In mm from the centre of the battery's base: X right, Y rear, Z up.

- Closes a six-cell starter battery for good. Acid inside, gas to 0.39 bar. 200,000 a year.
- Outline 165 x 125, top at Z 175, each within 2; hold-down 300 N.
- Container: rim 161.9 x 121.9 at Z 157.5, shoulder at Z 150, five partitions 26.2 apart.
- A metal arch, 15.3 x 15.7, crosses each partition up to Z 165, at Y ±28 in turn.
- Two terminals, the left one negative: posts at X ±66, Y -26; M6 bolts 28 further forward and 3.5 left, 3.5 N m. Each has a foot under its bolt, a hollow 9.3 beside it. Front lugs, 15 wide, centre on Z 167.35.
- Each cell vents at Y 5: rubber cap (bore 7.3, crown 1.5), then porous disc, 14 x 2.5.
- Flush cover over them, 2.8 thick.
- Lifting strap: T ends 11 long, 100 N each.

The lid must seal six cells although metal crosses every partition. I injection mould it in ABS round the terminals, which suits 200,000 a year.

- **Joint:** a plastic weld cannot close round the arches. A 7 mm deep groove and five troughs hold epoxy instead, about 1.2 mm thick beside the arches and 1.5 mm over them. From Y 28 to Y 53 the deck's hollow also runs up between the lips, to Z 172.5, so there the epoxy is 7.5 mm thick over the three rear arches and 15 mm over the partitions. The skirt stands on the container's shoulder, which leaves 0.5 mm for epoxy over the rim.
- **Bolt torque:** plastic grips each terminal's foot and fills its hollow as a peg. A top bolt loads each with 3.5 N m / 9.3 mm = 376 N.
- **Vents:** an 8 mm neck stretches the cap by 0.7 / 7.3 = 9.6%. The disc presses into a 13.8 mm seat, 0.8 mm above the cap, so the cap stays on.
- **Front lugs:** they reach down to Z 159.85. The ledge is at Z 161, so its edge drops 1.5 mm there.
- **Strap:** a 4 mm slot leaves a centred T over 3 mm on both sides.

The part in CadQuery (millimetres):

```python
"""Lid."""

from math import radians, tan
import cadquery as cq

LENGTH, WIDTH, HEIGHT, CORNER = 165, 125, 175, 3
DRAFT, DIE_DRAFT, CORE_DRAFT = 0.5, 1, 2
WALL, EDGE_R, POCKET_R, ROOT_R, LEAD_IN = 2.5, 0.8, 1, 0.5, 0.5
PLAY = 0.15  # a side
CEILING, RIM_L, RIM_W, RIM_R, SKIRT_H = 158, 162, 122, 2, 8
GROOVE_H = 7
LIP = 1.2
BOND_TOP = 0.5
BOND_OUT = 0.3
BOND_IN = 0.7
RIM, SHOULDER = CEILING - BOND_TOP, CEILING - SKIRT_H
CELLS, PITCH, PARTITION, CELL_W, CELL_R = 6, 26.2, 1.2, 119, 2
CELL_L = PITCH - PARTITION
CELL_X = [(i - (CELLS - 1) / 2) * PITCH for i in range(CELLS)]
LUG_Y = 28
STRAP_L = 22.6
LUG_SIDE = [(-1) ** i for i in range(CELLS)]  # a cell's positive lugs: 1 at the rear, -1 in front
BRIDGES = [(x + PITCH / 2, side * LUG_Y) for x, side in zip(CELL_X[:-1], LUG_SIDE)]
ARCH_W = 16
ARCH_T = 6
ARCH_CLEAR = 1.5
TROUGH_GAP = 1
ARCH_L, ARCH_TOP = PITCH - STRAP_L + 2 * ARCH_T, RIM + ARCH_CLEAR + ARCH_T
POST_D = 10.5
DECK_X, DECK_FRONT, DECK_REAR, DECK_R, DECK_REAR_R = 80, -39, 55.5, 2.5, 3.5
SLOT_X, BAR_X, EYE_X, EYE_FRONT, EYE_REAR, CHANNEL_REAR = 68, 72, 78, 15, 25.5, 30
SIGN_X, SIGN_Y, SIGN_D, SIGN_L, SIGN_W, SIGN_DEPTH = 44, -51, 9, 7.5, 1.6, 1
DECK_H, BAR_T, BAR_R, EYE_WALL, SILL = 14, 4, 2.5, 1.5, 1.5
RIB, LAND, WELL_W, NICHE, REBATE_L, REBATE_H = 1.8, 1, 21, 4, 40, 1.5
LEDGE = HEIGHT - DECK_H
COVER_X, COVER_FRONT, COVER_STEP, COVER_NECK_X, COVER_REAR, COVER_R = 77.5, -37.5, 13, 66, 25.5, 1.5
VENT_Y = 5
COVER_T = 2.8
DUCT_W = 2
COVER_Z = HEIGHT - COVER_T
NECK_D, NECK_BORE = 8, 5
CAP_CROWN = 1.5
CAP_LIFT = 0.8
DISC_D, DISC_T, DISC_PRESS = 14, 2.5, 0.2
DISC_Z = COVER_Z - LEAD_IN - DISC_T
NECK_H = DISC_Z - CAP_LIFT - CAP_CROWN - LEDGE  # the disc stops its cap from lifting off, and the top plate the disc
VALVES = [(x, VENT_Y) for x in CELL_X]
TERMINAL_X, BLOCK_Y, BLOCK_L, BLOCK_W, BLOCK_R = 66, -54, 20, 15.5, 1.2
BOLT_X, TONGUE_W, SEAM_W, SEAM_H, SEAT_BACK = -3.5, 15, 1.2, 0.3, 3
SEAT = 1
TONGUE_T = 5
NUT_ROOM = 10.3
FOOT_L, FOOT_W, FOOT_H, FOOT_Y, KEY_D, KEY_Z = 11, 5, 7, 1, 3.5, -3
BUSH_D, BUSH_H, RINGS, RING_D, RING_ROOT, RING_TIP, RING_PITCH = 14.5, 10, 3, 16.5, 1.8, 1.2, 3
COLLAR_D, COLLAR_H, BOSS_D = 16, 7.5, 20.5
CORE_L = BLOCK_L / 2 - BOLT_X - NUT_ROOM / 2 - 2 * WALL
CORE_X = BLOCK_L / 2 - WALL - CORE_L / 2
SEAT_Z = LEDGE - SEAT
BLOCK_H = HEIGHT - SEAT_Z
WELL_Y = COVER_FRONT + LAND + WELL_W / 2
POST_Y = WELL_Y - BLOCK_Y  # from the block to the post
POSTS = [(-TERMINAL_X, WELL_Y), (TERMINAL_X, WELL_Y)]


def level(z):
    return cq.Workplane("XY", origin=(0, 0, z))


def slope(height, angle=DRAFT):
    return height * tan(radians(angle))


def both_sides(points):
    """An outline from its right half."""
    return points + [(-x, y) for x, y in reversed(points)]


def rounded(length, width, radius, z, height, angle=DRAFT, at=((0, 0),)):
    """Blocks with rounded corners, full size at z and narrower at the other end."""
    return (level(z).pushPoints(list(at)).rect(length - 2 * radius, width - 2 * radius).offset2D(radius)
            .extrude(height, taper=angle))


def cover_outline(margin):
    points = both_sides([(COVER_X, COVER_FRONT), (COVER_X, COVER_STEP), (COVER_NECK_X, COVER_STEP),
                         (COVER_NECK_X, COVER_REAR)])
    outline = cq.Wire.makePolygon([cq.Vector(x, y, COVER_Z) for x, y in points], close=True)
    outline = outline.fillet2D(COVER_R, outline.Vertices())
    return level(COVER_Z).add(outline).toPending().offset2D(margin)


def strap_eyes():
    """At each end a block beside the carry strap's slot, and a sill that the strap passes over."""
    eye = (level(LEDGE).moveTo((BAR_X + EYE_X) / 2, (EYE_FRONT - LAND + EYE_REAR) / 2)
           .rect(EYE_X - BAR_X, EYE_REAR - EYE_FRONT + LAND).extrude(DECK_H, taper=DRAFT)
           .faces(">Z").edges(">Y").fillet(BAR_R))
    sill = (level(LEDGE).moveTo((SLOT_X + BAR_X) / 2, EYE_REAR - EYE_WALL / 2)
            .rect(BAR_X - SLOT_X + 2 * LAND, EYE_WALL).extrude(SILL, taper=DRAFT))
    eye = eye.union(sill)
    return eye.union(eye.mirror("YZ"))


def eye_window():
    """Runs through the block and on into the deck, so that the strap's end bears on both sides of the slot"""
    length, width, height = LENGTH - SLOT_X, EYE_REAR - EYE_FRONT - EYE_WALL, DECK_H - BAR_T
    spread = slope(length)
    return (cq.Workplane("YZ", origin=(SLOT_X - NICHE, 0, LEDGE))
            .moveTo(EYE_FRONT + width / 2, height / 2).rect(width, height)
            .workplane(offset=length)
            .moveTo(EYE_FRONT + width / 2, (height + spread) / 2).rect(width + 2 * spread, height + spread)
            .loft(ruled=True))


def troughs(wall, z, height, angle=DRAFT):
    """A pocket in the lid round each bridge's arch."""
    return rounded(ARCH_L + 2 * (TROUGH_GAP + wall), ARCH_W + 2 * (TROUGH_GAP + wall), POCKET_R + wall,
                   z, height, angle, BRIDGES)


def cell_roofs(wall, z, height, angle=DRAFT):
    """What the glue groove leaves of the lid over each cell."""
    return rounded(CELL_L - 2 * (BOND_IN + wall), CELL_W - 2 * (BOND_IN + wall), CELL_R - wall,
                   z, height, angle, [(x, 0) for x in CELL_X])


def lips(height, angle=DRAFT):
    """A wall round each cell and its troughs, thinner towards its foot."""
    foot, spread = CEILING - height, slope(height, angle)
    outside = cell_roofs(0, CEILING, -height, angle).cut(troughs(spread, foot, height, angle))
    inside = cell_roofs(LIP - spread, foot, height, angle).cut(troughs(LIP, CEILING, -height, angle))
    return outside.cut(inside)


def valve_well():
    """The filling hole, the room round its neck, and over it the flame arrestor's seat"""
    top, seat, neck = LEDGE + NECK_H, (DISC_D - DISC_PRESS) / 2, NECK_D / 2
    return (cq.Workplane("XZ")
            .polyline([(0, CEILING), (NECK_BORE / 2 - slope(top - CEILING), CEILING), (NECK_BORE / 2, top),
                       (neck - LEAD_IN, top), (neck, top - 2 * LEAD_IN), (neck + slope(NECK_H), LEDGE),
                       (seat - LAND - slope(DISC_Z - LEDGE), LEDGE), (seat - LAND, DISC_Z), (seat, DISC_Z),
                       (seat, COVER_Z - LEAD_IN), (seat + LEAD_IN / 2, COVER_Z), (0, COVER_Z)])
            .close().revolve(360, (0, 0, 0), (0, 1, 0)))


def raised_deck():
    points = both_sides([(DECK_X, DECK_FRONT), (DECK_X, EYE_FRONT), (SLOT_X, EYE_FRONT), (SLOT_X, CHANNEL_REAR),
                         (DECK_X, CHANNEL_REAR), (DECK_X, DECK_REAR)])
    outline = cq.Wire.makePolygon([cq.Vector(x, y, LEDGE) for x, y in points], close=True)
    for x, y, radius in ((DECK_X, DECK_REAR, DECK_REAR_R), (DECK_X, CHANNEL_REAR, DECK_R), (DECK_X, DECK_FRONT, DECK_R),
                         (DECK_X, EYE_FRONT, POCKET_R), (SLOT_X, EYE_FRONT, ROOT_R), (SLOT_X, CHANNEL_REAR, POCKET_R)):
        corners = [v for v in outline.Vertices() if abs(abs(v.X) - x) + abs(v.Y - y) < PLAY]
        outline = outline.fillet2D(radius, corners)
    return (level(LEDGE).add(outline).toPending().extrude(DECK_H, taper=DRAFT)
            .faces(">Z").edges().fillet(EDGE_R))


def deck_cores():
    """The hollows under the top plate, between ribs, post wells, valve towers and the floor of the gas duct"""
    depth = COVER_Z - LEDGE
    spread = 2 * slope(depth)  # what stays is thicker at its root
    cores = cover_outline(-LAND).extrude(-depth, taper=DRAFT)
    for kept in (
        level(LEDGE).rarray(PITCH, 1, CELLS - 2, 1).rect(RIB + spread, WIDTH),
        level(LEDGE).moveTo(0, WELL_Y + (WELL_W + RIB) / 2).rect(LENGTH, RIB + spread),
        level(LEDGE).pushPoints(POSTS).rect(WELL_W + 2 * RIB + spread, WELL_W + 2 * RIB + spread),
        level(LEDGE).moveTo(0, VENT_Y).rect(LENGTH, DUCT_W + RIB + spread),
        level(LEDGE).pushPoints([(NICHE - SLOT_X, VENT_Y + WIDTH / 2), (SLOT_X - NICHE, VENT_Y + WIDTH / 2)])
        .rect(2 * WALL + spread, WIDTH),
        level(LEDGE).pushPoints(VALVES).circle(DISC_D / 2 + RIB + spread / 2),
    ):
        cores = cores.cut(kept.extrude(depth, taper=DRAFT))
    return cores


def bushing():
    """The rings lock it in the lid and lengthen the acid's way; the collar lifts the weld off the plastic"""
    points = [(0, -BUSH_H), (BUSH_D / 2, -BUSH_H)]
    for i in range(RINGS):
        z = -BUSH_H / 2 + (i - (RINGS - 1) / 2) * RING_PITCH
        points += [(BUSH_D / 2, z - RING_ROOT / 2), (RING_D / 2, z - RING_TIP / 2),
                   (RING_D / 2, z + RING_TIP / 2), (BUSH_D / 2, z + RING_ROOT / 2)]
    points += [(BUSH_D / 2, 0), (COLLAR_D / 2, 0),
               (COLLAR_D / 2 - slope(COLLAR_H, DIE_DRAFT), COLLAR_H), (0, COLLAR_H)]
    return cq.Workplane("XZ").polyline(points).close().revolve(360, (0, 0, 0), (0, 1, 0))


def make_terminal():
    """Block, tongue and bushing in one casting."""
    terminal = rounded(BLOCK_L, BLOCK_W, BLOCK_R, 0, BLOCK_H, DIE_DRAFT)
    # The tongue to the post, with its seam
    tongue = level(0).moveTo(0, POST_Y / 2).rect(TONGUE_W, POST_Y).extrude(TONGUE_T, taper=DIE_DRAFT)
    seam = (cq.Workplane("XZ")
            .polyline([(-SEAM_W / 2, TONGUE_T), (SEAM_W / 2, TONGUE_T), (0, TONGUE_T + SEAM_H)]).close()
            .extrude(-POST_Y))
    terminal = terminal.union(tongue).union(seam).union(bushing().translate((0, POST_Y, 0)))
    # A foot, with a hole that the lid's plastic keys through
    foot = rounded(FOOT_L, FOOT_W, POCKET_R, 0, -FOOT_H, DIE_DRAFT, [(BOLT_X, FOOT_Y)])
    key = cq.Workplane("XZ", origin=(BOLT_X, 0, KEY_Z)).circle(KEY_D / 2).extrude(FOOT_W, both=True)
    return terminal.union(foot.cut(key))


def make_lid():
    # Ledge, and the skirt that stands on the container's shoulder
    lid = rounded(LENGTH, WIDTH, CORNER, CEILING, LEDGE - CEILING).faces(">Z").edges().fillet(EDGE_R)
    lid = lid.union(rounded(LENGTH, WIDTH, CORNER, CEILING, -SKIRT_H))
    lid = lid.cut(rounded(RIM_L + 2 * BOND_OUT, RIM_W + 2 * BOND_OUT, RIM_R, SHOULDER, SKIRT_H))
    # Raised deck
    lid = lid.union(raised_deck()).union(strap_eyes())
    window = eye_window()
    lid = lid.cut(window).cut(window.mirror("YZ"))
    # Recess of the top plate and its tabs
    lid = lid.cut(cover_outline(PLAY).extrude(COVER_T))
    lid = lid.cut(level(COVER_Z).pushPoints([(x, COVER_FRONT) for x, y in POSTS])
                  .rect(TONGUE_W + 2 * PLAY, 2 * WALL).extrude(COVER_T))
    # Under it the deck is cored out between ribs, post wells, valve towers and the floor of the gas duct
    lid = lid.cut(deck_cores())
    lid = lid.cut(rounded(WELL_W, WELL_W, POCKET_R, COVER_Z, LEDGE - COVER_Z, at=POSTS))
    well = valve_well()
    for x, y in VALVES:
        lid = lid.cut(well.translate((x, y, 0)))
    # A lip hangs into each cell; between lips and skirt runs the glue groove. Bosses hold the bushings
    lid = lid.union(lips(GROOVE_H))
    boss_h = CEILING - SEAT_Z + BUSH_H
    lid = lid.union(level(CEILING).pushPoints(POSTS).circle(BOSS_D / 2).extrude(-boss_h, taper=DRAFT))
    lid = lid.union(level(CEILING).pushPoints([(CELL_X[0], WELL_Y), (CELL_X[-1], WELL_Y)])
                    .rect(CELL_L - 2 * BOND_IN - LIP, POST_D).extrude(-boss_h, taper=DRAFT))
    # The troughs rise into the deck, whose rear is hollow between the lips
    lid = lid.union(troughs(LIP, CEILING, ARCH_TOP + ARCH_CLEAR + RIB - CEILING))
    lid = lid.cut(troughs(0, CEILING, ARCH_TOP + ARCH_CLEAR - CEILING))
    side = DECK_X - WALL - LIP / 2
    hollow = (level(CEILING)
              .polyline(both_sides([(SLOT_X - WALL, COVER_REAR + WALL), (SLOT_X - WALL, CHANNEL_REAR + WALL),
                                    (side, CHANNEL_REAR + WALL), (side, DECK_REAR - WALL)]))
              .close().extrude(-1).cut(lips(1, 0))
              .faces(">Z").wires().toPending().extrude(HEIGHT - WALL - CEILING, combine=False, taper=DRAFT))
    lid = lid.cut(hollow)
    # The terminals are moulded in: a socket round each foot and a peg in each block take the bolts' torque
    socket_h = CEILING - SEAT_Z + FOOT_H + WALL
    sockets = rounded(FOOT_L + 2 * WALL, FOOT_W + 2 * WALL, POCKET_R, CEILING, -socket_h,
                      at=[(x + BOLT_X, BLOCK_Y + FOOT_Y) for x, y in POSTS])
    lid = lid.union(sockets.intersect(cell_roofs(LIP / 2, CEILING, -socket_h)))
    terminal = make_terminal()
    peg = (rounded(CORE_L, NUT_ROOM, POCKET_R, 0, BLOCK_H - 2 * WALL, CORE_DRAFT, [(CORE_X, 0)])
           .faces(">Z").edges().fillet(ROOT_R))
    for x, y in POSTS:
        lid = lid.cut(terminal.translate((x, BLOCK_Y, SEAT_Z))).union(peg.translate((x, BLOCK_Y, SEAT_Z)))
    # A recess behind each block
    lid = lid.cut(rounded(BLOCK_L, SEAT_BACK + ROOT_R, BLOCK_R, SEAT_Z, SEAT, 0,
                          [(x, BLOCK_Y + (BLOCK_W + SEAT_BACK - ROOT_R) / 2) for x, y in POSTS]))
    # The edge before each block is lowered, so that a lug 15 wide lies flat on its front
    lid = lid.cut(level(LEDGE)
                  .pushPoints([(x, BLOCK_Y - BLOCK_W / 2 + slope(SEAT, DIE_DRAFT) - WALL / 2) for x, y in POSTS])
                  .rect(REBATE_L, WALL).extrude(-REBATE_H, taper=DIE_DRAFT))
    # Polarity signs, minus on the left
    places = [(-SIGN_X, SIGN_Y), (SIGN_X, SIGN_Y)]
    signs = level(LEDGE).pushPoints(places).circle(SIGN_D / 2).extrude(-SIGN_DEPTH)
    signs = signs.cut(level(LEDGE).pushPoints(places).rect(SIGN_L, SIGN_W).extrude(-SIGN_DEPTH))
    signs = signs.cut(level(LEDGE).moveTo(SIGN_X, SIGN_Y).rect(SIGN_W, SIGN_L).extrude(-SIGN_DEPTH))
    return lid.cut(signs)


result = make_lid()
```
